- Closes each end of the round steel bar that forms the foot of a weight bench's prop. Users' fingers come near it when they change the setting.
- The bar is a tube, 20 mm outside, 14 mm bore and 46 mm long, with one of these pieces at each end.
- Datum: the tube's sawn end. The tube's side rests on a flat steel face, so nothing may be larger than 20 mm across.
- The foot drops between two steel ears, 62 mm apart, with the tube midway between them. It needs at least 4 mm free at each side.
- No steady load, but knocks against the ears each time the prop is set down carelessly.
- 20,000 a year.

Two things set the outside: the foot must lie flat, and it must drop freely between the ears. The head is 20 mm across, level with the tube, and only 2 mm thick. The foot is then 50 mm long, with 6 mm free at each side. A 1 mm radius takes the sharp rim off.

It is moulded in HDPE, which takes knocks without cracking. The 12 mm shank is 13.4 mm across at the head, so it enters the 14 mm bore freely. Eight tapered ribs hold it: 0.3 mm clear of the bore at their tips, 0.3 mm tight under the head. They crush to suit the tube, so the bore needs no machining. Two shanks use 24 mm of the 46 mm tube and never meet.

The shank is hollow, with a wall under 2 mm. It cools evenly and can flex as the ribs bite.

CAD program (CadQuery, mm):

```python
"""Prop plug."""

import math

import cadquery as cq

PROP_FOOT = (20, 3)
PLUG_HEAD, PLUG_WALL, PLUG_DEPTH, PLUG_RIB, PLUG_TIGHT = 2, 1.6, 12, 1.2, 0.3
DOWN = cq.Vector(0, 0, -1)
wall = PROP_FOOT[1]
r = PROP_FOOT[0] / 2
ribs = 8
head = PLUG_HEAD

draft = PLUG_DEPTH * math.tan(math.radians(1))
plug_r = r - (wall + 0.3)
bore_r = r - (wall + 0.3 + PLUG_WALL + 0.2)


def hanging_cone(top_radius, bottom_radius, depth):
    return cq.Solid.makeCone(top_radius, bottom_radius, depth, cq.Vector(0, 0, 0), DOWN)


roots = (
    cq.Workplane("XY")
    .polarArray(r - (wall + PLUG_RIB - PLUG_TIGHT), 0, 360, ribs)
    .eachpoint(hanging_cone(PLUG_RIB, PLUG_RIB / 2, PLUG_DEPTH - 1))
)
plug = cq.Workplane(obj=hanging_cone(plug_r, plug_r - draft, PLUG_DEPTH)).union(roots)
bore = cq.Workplane(obj=hanging_cone(bore_r, bore_r + draft, PLUG_DEPTH))

result = (
    cq.Workplane("XY")
    .circle(r)
    .extrude(head)
    .union(plug)
    .faces(">Z")
    .edges()
    .fillet(1)
    .cut(bore)
    .edges(
        cq.selectors.BoxSelector(
            (-bore_r - 0.1, -bore_r - 0.1, -0.1),
            (bore_r + 0.1, bore_r + 0.1, 0.1),
            boundingbox=True,
        )
    )
    .fillet(0.4)
)
```
